Background: the rear end of each bore in a twin-piston air cylinder must be closed airtight, yet open again for service.

The closure has to
- fit a seat 12.005 mm in diameter;
- sit between a retaining ring and a step 3.8 mm further in, without binding;
- hold 1.05 MPa from inside, which is 119 N on the ring;
- pass over the ring's groove, 12.65 mm in diameter, as it goes in;
- seal on dry, filtered air from -10 to 60 °C;
- cost little, at 40,000 a year.

Nothing passes through it, and the piston never touches it.

A plain disc does this, turned and parted from 6061-T6 bar on an automatic lathe and anodised. It is cut to 11.94 mm, so it slides into the seat by hand, and it is 3.6 mm thick, which leaves 0.2 mm of float between ring and step.

One O-ring, 10 x 1 mm, sits in a groove in the middle of the rim. The groove is 10.4 mm across its floor, so the cord is squeezed by about a fifth, and 1.5 mm wide, which leaves about 1 mm of metal on each side.

Both faces are alike, so the disc can't go in the wrong way round. Rim chamfers of 0.2 mm ease it into the seat. The O-ring still has to cross the retaining ring's groove, so that groove is deburred and the O-ring greased before assembly.

CAD program (build123d, mm):

```python
"""Rear cover."""

from build123d import *

BREAK = 0.2
OVERSIZE = 0.03  # bores are cut so much over: 25 um of hard anodising closes them by 0.025
SEAT_D = 12 + OVERSIZE
REAR_SEAT = 5.9
REAR_CLIP = 1.5
CLIP_T = 0.6
COVER_D, COVER_FLOAT = SEAT_D - 0.09, 0.2  # 0.04 of play when coated
REAR_COVER_L = REAR_SEAT - REAR_CLIP - CLIP_T - COVER_FLOAT
ORING_GROOVE_D = 10.4
ORING_GROOVE_W = 1.5
ON_BASE = (Align.CENTER, Align.CENTER, Align.MIN)


def turned(*outline):
    """Revolves an outline of (diameter, z) about z."""
    with BuildSketch(Plane.XZ) as section:
        Polygon(*[(d / 2, z) for d, z in outline], align=None)
    with BuildPart() as piece:
        add(section.sketch)
        revolve(axis=Axis.Z)
    return piece.part


def groove(outer, inner, start, width):
    add(turned((inner, start), (outer, start), (outer, start + width), (inner, start + width)), mode=Mode.SUBTRACT)


with BuildPart() as cover:
    Cylinder(COVER_D / 2, REAR_COVER_L, align=ON_BASE)
    chamfer(cover.edges().filter_by(GeomType.CIRCLE), BREAK)
    groove(SEAT_D, ORING_GROOVE_D, (REAR_COVER_L - ORING_GROOVE_W) / 2, ORING_GROOVE_W)

result = cover.part
```
